The wrist of an applicator arm is a hinge in two halves. This is the outer half, which leads to a ball joint. Datum: hinge axis and the joint's mid-plane, in mm.

- The other half is 76 across.
- A friction ring, 62.2 bore, 73 outside, is bonded on with its back 1.25 from the mid-plane.
- A plain bush, 28 outside, sits from 24.5 to 34; its flange, 35 across, lies outside it. The axle's head, Ø31, reaches 39.5. A snap cap closes the end at 41.5; its skirt is Ø35.8, and its catches need a Ø37 groove from 35.9 to 37.9.
- Stop dowel, 6 × 24, parallel to the axis at radius 27, toward the ball joint, standing 5.25 past the mid-plane.
- Ball joint: foot Ø40.6, square to the arm, 52 from the axis, centred 20 from the mid-plane. M8 screw, 11 deep; 3 mm pin 17.3 off centre, 5.5 deep.
- Loads: 12 N·m, from the hinge's friction or from the ball joint's with its collar done up; 1.2 kN clamping.
- Light; 200 a year.

A round hub has to flow into an offset round neck. Milled from solid this would waste most of the block, and a die would not pay at 200 a year. I sand cast it in A356, parted through the hub's axis, with both halves leaning in for draft.

Only the working faces are machined. On the seam side, a pilot 62 mm across centres the friction ring. Behind it a 44 mm chamber, 23.75 deep from the seam face and so 24.5 from the mid-plane, takes out metal and still leaves 2 mm beside the dowel's hole. The bush's seat, the recess for the axle's head and the cap's groove follow from the other end. A notch at the rim lets a blade lift the cap.

The neck ends about 41 mm across, flush with the ball joint's foot. It is faced, tapped M8 by 13 deep, and drilled for the pin, which stops the joint from turning on its one screw. Powder coat leaves the fits masked.

The part in CadQuery (millimetres):

```python
"""Wrist body."""

import math
import cadquery as cq

WRIST_R = 38
HUB_HALF = 41.5
SEAM = 0.75
WRIST_CLEAR_R = 40
SMALL_RING = (31, 36.5)
PLATE_T = 1.5
DISC_T = 1
RING_X = (PLATE_T + DISC_T) / 2
SMALL_CHAMBER = 44
CHAMBER_X = 24.5
BUSH_X = 34
RECESS_D = 36
SEAT_D = 28
LEAD_IN = 0.5
STOP_PLAY = 0.5
SMALL_STOP = (27, 6, 24, 5)
GROOVE_D = 37
GROOVE_AT = 3.6
GROOVE_W = 2
PRY_W, PRY_DEPTH, FLAT_D = 6, 1.2, 56  # the notch under a cap's rim, and the flat that it lies in
STEM_X = -20
NECK_Z = 52
KEY_R = 17.3
WRIST_ROWS = [(12, -45.5, 5, 0, 36, 5, 2.3, 2), (24, -44, 4.5, -4, 30, 4, 2.4, 2.1), (35, -42, 3, -16, 23, 2.6, 2.2, 2.1), (45, -40.5, 0.5, -20, 20.5, 2, 2, 2),
              (NECK_Z + 2.5, -40.5, 0.5, -20, 20.5, 2, 2, 2)]


def tapped(x, z, d, pitch, depth):
    """A blind thread down from z, over its tap drill's hole."""
    core = d - pitch
    profile = [(0, 0), (d / 2, 0), (d / 2, depth), (core / 2, depth), (core / 2, depth + 3 * pitch), (0, depth + 3 * pitch + 0.3 * core)]
    return cq.Workplane("XZ").polyline([(x + r, z - h) for r, h in profile]).close().revolve(360, (x, 0), (x, 1))


def reamed(z, d, depth):
    """A blind hole for a pressed dowel, over its drill's hole, with a chamfer on its mouth at the seam."""
    core = round(d - 0.2, 1)
    profile = [(0, 0), (0, d / 2 + LEAD_IN), (SEAM, d / 2 + LEAD_IN), (SEAM + LEAD_IN, d / 2), (depth, d / 2),
               (depth, core / 2), (depth + 0.5, core / 2), (depth + 0.5 + 0.3 * core, 0)]
    return cq.Workplane("XZ").polyline([(-h, z + r) for h, r in profile]).close().revolve(360, (0, z), (1, z))


def section(z, x0, x1, xm, b, n0, n1, m):
    """A link's outline at z. Both halves lean in from the parting at y = 0, for draft."""
    lean, fine = 0.04, []
    for k in range(201):
        c, rise = math.cos(k * math.pi / 200), (math.sin(k * math.pi / 200) * (0 < k < 200)) ** (2 / m)
        a, n = (x1 - xm, n1) if c > 0 else (x0 - xm, n0)
        fine.append(cq.Vector(xm + (a - math.copysign(min(lean * b, abs(a) / 2), a) * rise) * abs(c) ** (2 / n), b * rise, z))
    run = [0]
    for p, q in zip(fine, fine[1:]):
        run.append(run[-1] + (q - p).Length)
    points = [fine[0]]
    for k in range(1, 14):
        s = run[-1] * k / 14
        i = sum(r <= s for r in run) - 1
        points.append(fine[i] + (fine[i + 1] - fine[i]) * ((s - run[i]) / (run[i + 1] - run[i])))
    points.append(fine[-1])
    return cq.Wire.assembleEdges([
        cq.Edge.makeSpline([cq.Vector(p.x, side * p.y, z) for p in points],
                           tangents=[cq.Vector(-lean, side * w, 0).normalized() * (run[-1] / 14) for w in (1, -1)],
                           parameters=list(range(15)), scale=False)
        for side in (1, -1)])


def even(rows, count):
    """Rows at gentle steps, on curves that pass through the given ones and never overshoot them."""
    steps = [math.hypot(b[0] - a[0], max(abs(b[i] - a[i]) for i in (1, 2, 4))) ** 0.7 for a, b in zip(rows, rows[1:])]
    rates = [[(v - u) / h for u, v in zip(a, b)] for a, b, h in zip(rows, rows[1:], steps)]
    slopes = [rates[0], *([2 * p * q / (p + q) if p * q > 0 else 0 for p, q in zip(a, b)] for a, b in zip(rates, rates[1:])), rates[-1]]
    for i in range(count):
        s, k = i * sum(steps) / (count - 1), 0
        while k < len(steps) - 1 and s > steps[k]:
            s, k = s - steps[k], k + 1
        t, h = s / steps[k], steps[k]
        yield [(1 + 2 * t) * (1 - t) ** 2 * a + t * (1 - t) ** 2 * h * p + t * t * (3 - 2 * t) * b + t * t * (t - 1) * h * q
               for a, b, p, q in zip(rows[k], rows[k + 1], slopes[k], slopes[k + 1])]


def dome(r, wide, n):
    """Rows of a hub's free half, with 5 of stock on the seam side."""
    return [(-r * math.cos(a), -wide * math.sin(a) ** (2 / n), 5 * math.sin(a), 0, r * math.sin(a), n, 2.3, 2) for a in map(math.radians, (6, 15, 27, 40, 53, 66, 78, 90))]


def casting():
    """A link as it leaves the sand. Its first hub lies about the x axis and the link runs along +z."""
    rows = dome(WRIST_R, 46, 5) + WRIST_ROWS
    return cq.Workplane(obj=cq.Solid.makeLoft([section(*r) for r in even(rows, 2 * len(rows))]))


def dowel_foot(stop):
    """How far behind the middle of the seam a stop dowel stands."""
    return stop[2] - stop[3] + STOP_PLAY - SEAM


# The left half of a joint: friction plate, chamber, bush and cap, as (x, radius)
groove_x = GROOVE_AT - HUB_HALF
bore = (
    cq.Workplane("XZ")
    .polyline([
        (30 - SEAM, 0),
        (30 - SEAM, WRIST_CLEAR_R),
        (-RING_X, WRIST_CLEAR_R),
        (-RING_X, SMALL_RING[0]),
        (-SEAM, SMALL_RING[0]),
        (-SEAM, SMALL_CHAMBER / 2 + LEAD_IN),
        (-SEAM - LEAD_IN, SMALL_CHAMBER / 2),
        (-CHAMBER_X, SMALL_CHAMBER / 2),
        (-CHAMBER_X, SEAT_D / 2),
        (-BUSH_X + LEAD_IN, SEAT_D / 2),
        (-BUSH_X, SEAT_D / 2 + LEAD_IN),
        (-BUSH_X, RECESS_D / 2),
        (groove_x + GROOVE_W, RECESS_D / 2),
        (groove_x + GROOVE_W, GROOVE_D / 2),
        (groove_x, GROOVE_D / 2),
        (groove_x, RECESS_D / 2),
        (-HUB_HALF, RECESS_D / 2),
        (-HUB_HALF, FLAT_D / 2),
        (-HUB_HALF - 10, FLAT_D / 2),
        (-HUB_HALF - 10, 0),
    ])
    .close()
    .revolve(360, (0, 0), (1, 0))
)

# A notch for the blade that lifts the cap, away from the link
notch = cq.Workplane("XY").box(PRY_DEPTH, PRY_W, FLAT_D / 2, centered=(False, True, False)).translate((-HUB_HALF, 0, -FLAT_D / 2))

neck = cq.Workplane("XY", origin=(STEM_X, 0, NECK_Z))

result = (
    casting()
    .cut(bore)
    .cut(reamed(SMALL_STOP[0], SMALL_STOP[1] - 0.02, dowel_foot(SMALL_STOP)))
    .cut(notch)
    .cut(neck.circle(30).extrude(10))
    .cut(tapped(STEM_X, NECK_Z, 8, 1.25, 13))
    .cut(neck.center(0, KEY_R).circle(3.05 / 2).extrude(-6))
)
```
